We need the case for a worm drive that sits between two tyres standing 94 mm apart, on wheels that are hollow to 150 mm diameter. It is an oil bath, and the oil must be filled, checked and drained without dismantling.

Datum: the middle of the axle, which runs sideways.
- The worm wheel is about 105 mm over its teeth and goes in from the side.
- Covers with 112 mm spigots close both sides and carry the axle's bearings. Their flanges are 5 mm thick and held by four M5 on a 123 mm circle.
- The worm stands upright 63 mm ahead of the axle, in two 17 × 40 × 12 bearings whose inner faces are 36 mm above and below it. It is fitted from above.
- At 68 mm above the axle the case meets an 84 mm square motor housing, centred on the worm, with M6 on a 66 mm square, and a post with M8 at ±30 mm, 34 mm behind the axle. The motor housing's 40 mm spigot reaches 19.5 mm down into the case, and holds the worm's upper bearing down through a shim.

The worm thrusts up or down with up to 5.5 kN. The floor is 127 mm below the axle. Eight a year.

At eight a year I mill the case from 6061 plate. It is 84 mm wide: with both covers that makes 94 mm over the flanges, which face the wheels' hollows and not the tyres, and the case itself clears each tyre by 5 mm.

One 112 mm bore runs right through, so both covers are in line and the wheel passes in. It leaves 12 mm of wall above, below and behind. One 40 mm bore from above takes both worm bearings. It ends on a floor that is 18 mm thick under the seal relief and carries the downward thrust.

The front lies 105 mm ahead of the axle, flush with the motor housing, and leaves metal for the front M6 threads. The lower rear corner is cut by 30 mm, where the wall is still 19 mm.

The M10 filler sits in a round boss on the front, 28 mm above the axle, and opens into the worm's bore. The level plug is at axle height, the drain underneath and the breather on top. The bottom clears the floor by 59 mm.

The model, in FreeCAD:

```python
"""Gear housing. An oil bath, filled to the axle through the round boss on its smooth front. Its front corners are cut like the motor housing's."""

import math
import FreeCAD as App
import Part
from FreeCAD import Vector

LEAD_IN = 0.5
PITCH = {3: 0.5, 4: 0.7, 5: 0.8, 6: 1, 8: 1.25, 10: 1.5, 12: 1.75}
WORM_Y = -63
GEAR_W, GEAR_H, GEAR_FRONT, GEAR_BACK, GEAR_CORNER = 84, 136, -105, 68, (8, 30)
GEAR_BORE = 112
COVER_PCD = 123
GEAR_BOSS, GEAR_BOSS_Z, GEAR_BOSS_EDGE = (48, 6), 28, 2  # diameter and height of the boss on its front
OIL_THREAD = 15
WORM_BEARING, WORM_BEARING_AT, WORM_SEAL = (17, 40, 12), 36, (17, 30, 7)  # 7203
GEAR_BREATHER = (10, 8, 14, 14)
MOTOR_CORNER = 6
MOTOR_PITCH = 66
POST_Y = 34
POST_PITCH = 60
COVER_THREAD = 13
MOTOR_THREAD = 16
KEEPER_THREAD = 10
POST_THREAD = 15
X, Y, Z = Vector(1, 0, 0), Vector(0, 1, 0), Vector(0, 0, 1)


def turned(x, y, angle):
    c, s = math.cos(math.radians(angle)), math.sin(math.radians(angle))
    return (x * c - y * s, x * s + y * c)


def corners(width, depth, at=(0, 0)):
    return [(at[0] + i * width / 2, at[1] + k * depth / 2) for i, k in ((1, 1), (-1, 1), (-1, -1), (1, -1))]


COVER_SCREWS = [turned(COVER_PCD / 2, 0, 45 + 90 * k) for k in range(4)]
MOTOR_SCREWS = corners(MOTOR_PITCH, MOTOR_PITCH, (0, WORM_Y))
KEEPER_SCREWS, HOOD_SCREWS = MOTOR_SCREWS[:2], MOTOR_SCREWS[2:]  # the rear two hold the motor housing; the front two also hold a hood on top of the motor
POST_SCREWS = [(POST_PITCH / 2, POST_Y), (-POST_PITCH / 2, POST_Y)]
BOSS_FACE = Vector(0, GEAR_FRONT - GEAR_BOSS[1], GEAR_BOSS_Z)
OIL_PLUGS = [(Vector(0, GEAR_BACK, 0), -Y), (Vector(0, 0, -GEAR_H / 2), Z), (BOSS_FACE, Y)]  # level, drain and filler


def polygon(points):
    return Part.Face(Part.makePolygon(points + points[:1]))


def round_piece(*points):
    """A round piece about Z, from the (diameter, z) corners of half its section."""
    return polygon([Vector(d / 2, 0, z) for d, z in points]).revolve(Vector(0, 0, 0), Z, 360)


def cut_tapped(shape, d, depth, places, way):
    """Blind tapped holes into the faces at places, the tap drill running three pitches deeper."""
    for place in places:
        shape = shape.cut(Part.makeCylinder(d / 2, depth, place, way))
        shape = shape.cut(Part.makeCylinder((d - PITCH[d]) / 2, depth + 3 * PITCH[d], place, way))
    return shape


def gear_outline():
    """Seen along the axle."""
    low, high = -GEAR_H / 2, GEAR_H / 2
    front, back = GEAR_CORNER
    return polygon([Vector(-GEAR_W / 2, y, z) for y, z in (
        (GEAR_FRONT, high),
        (GEAR_FRONT, low + front),
        (GEAR_FRONT + front, low),
        (GEAR_BACK - back, low),
        (GEAR_BACK, low + back),
        (GEAR_BACK, high),
    )])


def gear_plan():
    """Seen from above."""
    side = GEAR_W / 2
    return polygon([Vector(x, y, -GEAR_H / 2) for x, y in (
        (-side + MOTOR_CORNER, GEAR_FRONT),
        (side - MOTOR_CORNER, GEAR_FRONT),
        (side, GEAR_FRONT + MOTOR_CORNER),
        (side, GEAR_BACK),
        (-side, GEAR_BACK),
        (-side, GEAR_FRONT + MOTOR_CORNER),
    )])


top, floor = GEAR_H / 2, -WORM_BEARING_AT - WORM_BEARING[2]
housing = gear_outline().extrude(X * GEAR_W).common(gear_plan().extrude(Z * GEAR_H))

boss_d, boss_h = GEAR_BOSS
boss = round_piece(
    (0, 0),
    (boss_d, 0),
    (boss_d, boss_h - GEAR_BOSS_EDGE),
    (boss_d - 2 * GEAR_BOSS_EDGE, boss_h),
    (0, boss_h),
)
boss.Placement = App.Placement(Vector(0, GEAR_FRONT, GEAR_BOSS_Z), App.Rotation(X, 90))
housing = housing.fuse(boss).removeSplitter()

side = GEAR_W / 2
bore = round_piece(
    (0, -side),
    (GEAR_BORE + 2 * LEAD_IN, -side),
    (GEAR_BORE, -side + LEAD_IN),
    (GEAR_BORE, side - LEAD_IN),
    (GEAR_BORE + 2 * LEAD_IN, side),
    (0, side),
)
housing = housing.cut(bore.rotated(Vector(0, 0, 0), Y, 90))
for k in (1, -1):
    housing = cut_tapped(housing, 5, COVER_THREAD, [Vector(k * side, y, z) for y, z in COVER_SCREWS], X * -k)

worm_bore = round_piece(
    (0, top),
    (WORM_BEARING[1] + 2 * LEAD_IN, top),
    (WORM_BEARING[1], top - LEAD_IN),
    (WORM_BEARING[1], floor),  # H7, so that the shim can set both bearings
    (WORM_SEAL[1], floor),
    (WORM_SEAL[1], floor - 2),
    (0, floor - 2),
)
housing = housing.cut(worm_bore.translated(Vector(0, WORM_Y, 0)))

housing = cut_tapped(housing, 6, MOTOR_THREAD, [Vector(x, y, top) for x, y in HOOD_SCREWS], -Z)
housing = cut_tapped(housing, 6, KEEPER_THREAD, [Vector(x, y, top) for x, y in KEEPER_SCREWS], -Z)
housing = cut_tapped(housing, 8, POST_THREAD, [Vector(x, y, top) for x, y in POST_SCREWS], -Z)
for place, way in OIL_PLUGS + [(Vector(0, 0, top), -Z)]:
    housing = housing.cut(Part.makeCylinder(GEAR_BREATHER[0] / 2, OIL_THREAD, place, way))  # M10
housing = housing.cut(Part.makeCylinder((GEAR_BREATHER[0] - PITCH[10]) / 2, top / 2, BOSS_FACE, Y))  # on into the worm's bore

result = housing.removeSplitter()
Part.show(result)
```
